- Needed: 2,000 a year, for a DC power shelf in an indoor cabinet.
- Job: backs a circuit board beside its wire terminals, and keeps a bundle of load wires away from bare busbars.
- Datum: x = 0 on a row of M3 floor studs (right positive), y = 0 at the shelf's front, z = 0 under its floor, which is 1.21 mm thick.
- Studs at y = 42, 110 and 178.
- The board's rear face is at y = 29; its screws come from the front at x = 0, z = 12 and 32.
- Eight wires of about 5 mm run front to rear between x = 8.5 and the shelf's wall at x = 20.3.
- A second board reaches from the left to x = −7.5, behind y = 188. The nearest busbar is at x = −39.
- Rear wall y = 233.8; roof z = 42.4.
- Load: a tug on a wire brings up to 49 N to the board's screws, along y.

One folded sheet does both jobs. Its web, outer face at x = 8.5, leaves the wires 11.8 mm and runs back to y = 232.3, 1.5 mm short of the rear wall. It ends at z = 41, clear of the roof.

A floor flange 14 mm wide turns inward to the studs and ends 2 mm from the second board. A front flange of the same width lies against the first board and has two tapped M3 collars, so the board is screwed on from the front with no nut to hold behind it.

If one screw takes all 49 N, half the front flange bends over 7.3 mm: 49 × 7.3/(17.2 × 1.21²/6) = 85 MPa, below the 140 MPa minimum yield of DC01 steel. So 1.21 mm is enough.

It is turret punched, bent twice and powder coated black.

CAD program (CadQuery, mm):

```python
"""Bracket. Backs the distribution board beside the load terminals; its web walls the cable duct off from the busbars"""

import cadquery as cq

T, RELIEF, NECK = 1.21, 2, 1  # 18 gauge; width of a bend relief, and its reach past the bend
CLEAR = {3: 3.6, 4: 4.8}  # clearance holes, coarse: they take up the bends' scatter
COLLAR = 1.2  # height of the tapped M3 collars
WALL_H = 41
APRON_Y = -5
COVER_D = 235
DIVIDER_HOLE = 8.5
BREAKER = (15.8, 28, 32)
POWER_T = 2
DIST_Y = APRON_Y + BREAKER[2] + POWER_T
BRACKET_FLANGE = 14
BRACKET_SCREWS = (12, 32)
BRACKET_STUDS = (42, 110, 178)

face, end, top, reach = DIVIDER_HOLE, COVER_D - T - 1.5, WALL_H, 2 * T + NECK


def fold(plane, corner, length):
    """A flange with its bend; corner lies on its outer corner."""
    return (
        cq.Workplane(plane, origin=corner)
        .moveTo(0, reach)
        .lineTo(0, 2 * T)
        .tangentArcPoint((-2 * T, 0), relative=False)
        .lineTo(-BRACKET_FLANGE, 0)
        .lineTo(-BRACKET_FLANGE, T)
        .lineTo(-2 * T, T)
        .tangentArcPoint((-T, 2 * T), relative=False)
        .lineTo(-T, reach)
        .close()
        .extrude(length)
    )


web = (
    cq.Workplane("XY")
    .box(T, end - DIST_Y - reach, top - T - reach, centered=False)
    .translate((face - T, DIST_Y + reach, T + reach))
)
stud_flange = fold("XZ", (face, end, T), end - DIST_Y - reach - RELIEF)
screw_flange = fold("XY", (face, DIST_Y, T + reach + RELIEF), top - T - reach - RELIEF)

stud_holes = (
    cq.Workplane("XY", origin=(0, 0, T))
    .pushPoints([(0, y) for y in BRACKET_STUDS])
    .circle(CLEAR[3] / 2)
    .extrude(T)
)

# Tapped M3 collars, from the sheet's outer face
screws = cq.Workplane("XZ", origin=(0, DIST_Y, 0)).pushPoints([(0, z) for z in BRACKET_SCREWS])
collars = screws.circle((3 + T) / 2).extrude(-(T + COLLAR))
taps = screws.circle(3 / 2).extrude(-(T + COLLAR), combine=False)

result = (
    web.union(stud_flange)
    .union(screw_flange)
    .cut(stud_holes)
    .union(collars)
    .cut(taps)
)
```
